One piece must hold both heads of a 414 bar solvent pump and also join their tubes. Datum: its back face, midway between the plungers.

- Heads: 32 mm round, 48 mm either side, reaching 31 mm ahead. Valve housings, 12 mm thick, screw into them from above and below, 21 mm ahead; their hexagons start 31 mm from the plunger's axis.
- Frame arms, 0.5 mm behind the datum: M6 threads at ±81.5, ±16, tightened to 4 N m; 5 mm dowels at ±82 standing 29.5 mm out.
- Outlets: ready-bent 1/16 in loops end 11 mm above centre, 13 and 23 mm ahead. They join one 1/16 in line that leaves rearward, 6 mm above centre. Fittings: 10-32 coned, 12 mm deep.
- Inlet, unpressurised: one 1/8 in tube from the front feeds two from below; 1/4-28 flat-bottom fittings.

Pressure pushes each head forward with 1.3 kN. Solvents and dilute acids. 300 a year.

Since the bar carries solvent at full pressure, it is 316, milled from solid on all faces. Loop ends 11 mm above centre plus 12 mm of port put its top at 23 mm, so it is 46 mm high and clears the housings' hexagons by 8 mm.

The heads sit in 32.5 mm pockets 31 mm deep. With 34 mm of thickness, 3 mm remains in front of them. Two screws press each head with about 6.7 kN, which shears that floor at some 22 MPa. Holes of 13 mm let the valve housings through.

The two tees lie one above the other. The outlet tee is drilled at 1.3 mm to keep its volume small. The inlet tee, 7.5 mm below centre, has 1.5 mm passages. Its lower ports are 12 mm apart, which leaves room for the nuts.

Dowel holes are 5.1 mm, so the bar slides off by hand, and the screw heads are sunk 6 mm. The length is 178 mm.

CAD program (CadQuery, mm):

```python
"""Front bar."""

from math import radians, tan
import cadquery as cq

ARM_L = 91.5
HEAD_X = 48
HEADS = [(-HEAD_X, 0), (HEAD_X, 0)]
BAR_BOLTS = [(x, y) for x in (-81.5, 81.5) for y in (-16, 16)]
PILOTS, PILOT_D, PILOT_L, PILOT_SINK, PILOT_PLAY = [(-82, 0), (82, 0)], 5, 50, 20, 0.1  # carry the bar before the heads reach the plungers
BAR_Z, HEAD_PLAY = ARM_L + 0.5, 0.5  # the bar stands off the arms, so its screws (4 N m) always clamp the heads
BAR_W, BAR_H, BAR_T, BAR_SINK, BAR_EDGE, VALVE_Z, VALVE_HOLE = 178, 46, 34, 6, 1, 113, 13
INLET_Y, BAR_TOP_PORTS, BAR_LOW_PORTS = -7.5, (13, 23), (11, 23)
OUTLET_Y = 6
HEAD_D = 32
HEAD_END = 123
CONE_THREAD = 4.83
CONE_TAPPED = 6
CONE_DRILL = 4.05
CONE_FROM = 7.2
CONE_POCKET = 1.65
CONE_DEPTH = 12
CONE_ANGLE = 40  # of the standard port and its ferrule
FLAT_THREAD = 6.35
FLAT_TAPPED = 7.5
FLAT_DRILL = 5.5
FLAT_DEPTH = 9
FINE_BORE = 1.3
INLET_BORE = 1.5
CLEAR = {3: 3.4, 4: 4.5, 5: 5.5, 6: 6.6}  # holes for screws
BAR_END = BAR_H / 2 - CONE_DEPTH
BAR_HOSE_END = FLAT_DEPTH - BAR_H / 2


def turned(profile):
    """A solid of revolution about z, from (diameter, z) points that start and end on the axis."""
    return (
        cq.Workplane("XZ")
        .polyline([(d / 2, z) for d, z in profile])
        .close()
        .revolve(360, (0, 0), (0, 1))
    )


def cone_z(d):
    """Where the cone of a 10-32 port has that diameter."""
    return -CONE_FROM - (CONE_DRILL - d) / 2 / tan(radians(CONE_ANGLE / 2))


def coned_port(passage):
    """10-32 port for 1/16 in tube, down from the origin, with a passage below it."""
    return turned([
        (0, 0),
        (CONE_THREAD, 0),
        (CONE_THREAD, -CONE_TAPPED),
        (CONE_DRILL, -CONE_TAPPED),
        (CONE_DRILL, -CONE_FROM),
        (CONE_POCKET, cone_z(CONE_POCKET)),
        (CONE_POCKET, -CONE_DEPTH),
        (FINE_BORE, -CONE_DEPTH),
        (FINE_BORE, -CONE_DEPTH - passage),
        (0, -CONE_DEPTH - passage),
    ])


def flat_port(passage):
    """1/4-28 flat-bottom port for 1/8 in tube."""
    return turned([
        (0, 0),
        (FLAT_THREAD, 0),
        (FLAT_THREAD, -FLAT_TAPPED),
        (FLAT_DRILL, -FLAT_TAPPED),
        (FLAT_DRILL, -FLAT_DEPTH),
        (INLET_BORE, -FLAT_DEPTH),
        (INLET_BORE, -FLAT_DEPTH - passage),
        (0, -FLAT_DEPTH - passage),
    ])


bar = (
    cq.Workplane("XY")
    .box(BAR_W, BAR_H, BAR_T, centered=(True, True, False))
    .faces(">Z").edges().chamfer(BAR_EDGE)
    .faces(">Z").workplane(origin=(0, 0, 0))
    .pushPoints(BAR_BOLTS).cboreHole(CLEAR[6], 11, BAR_SINK)
    .faces("<Z").workplane(origin=(0, 0, 0))
    .pushPoints(PILOTS).hole(PILOT_D + PILOT_PLAY, PILOT_L - PILOT_SINK)
    .pushPoints(PILOTS).hole(PILOT_D - 0.2, PILOT_L - PILOT_SINK + 1)
    .pushPoints(HEADS).hole(HEAD_D + HEAD_PLAY, HEAD_END - BAR_Z)
)

valve_holes = (
    cq.Workplane("XZ", origin=(0, 0, VALVE_Z - BAR_Z))
    .pushPoints(HEADS)
    .circle(VALVE_HOLE / 2)
    .extrude(BAR_H, both=True)
)
bar = bar.cut(valve_holes)

top_port = coned_port(BAR_END - OUTLET_Y).rotate((0, 0, 0), (1, 0, 0), -90)
for z in BAR_TOP_PORTS:
    bar = bar.cut(top_port.translate((0, BAR_H / 2, z)))

outlet = coned_port(BAR_TOP_PORTS[1] - CONE_DEPTH + 1).rotate((0, 0, 0), (1, 0, 0), 180)
bar = bar.cut(outlet.translate((0, OUTLET_Y, 0)))

low_port = flat_port(INLET_Y - BAR_HOSE_END).rotate((0, 0, 0), (1, 0, 0), 90)
for z in BAR_LOW_PORTS:
    bar = bar.cut(low_port.translate((0, -BAR_H / 2, z)))

inlet = flat_port(BAR_T - FLAT_DEPTH - BAR_LOW_PORTS[0] + 1)
bar = bar.cut(inlet.translate((0, INLET_Y, BAR_T)))

result = bar
```
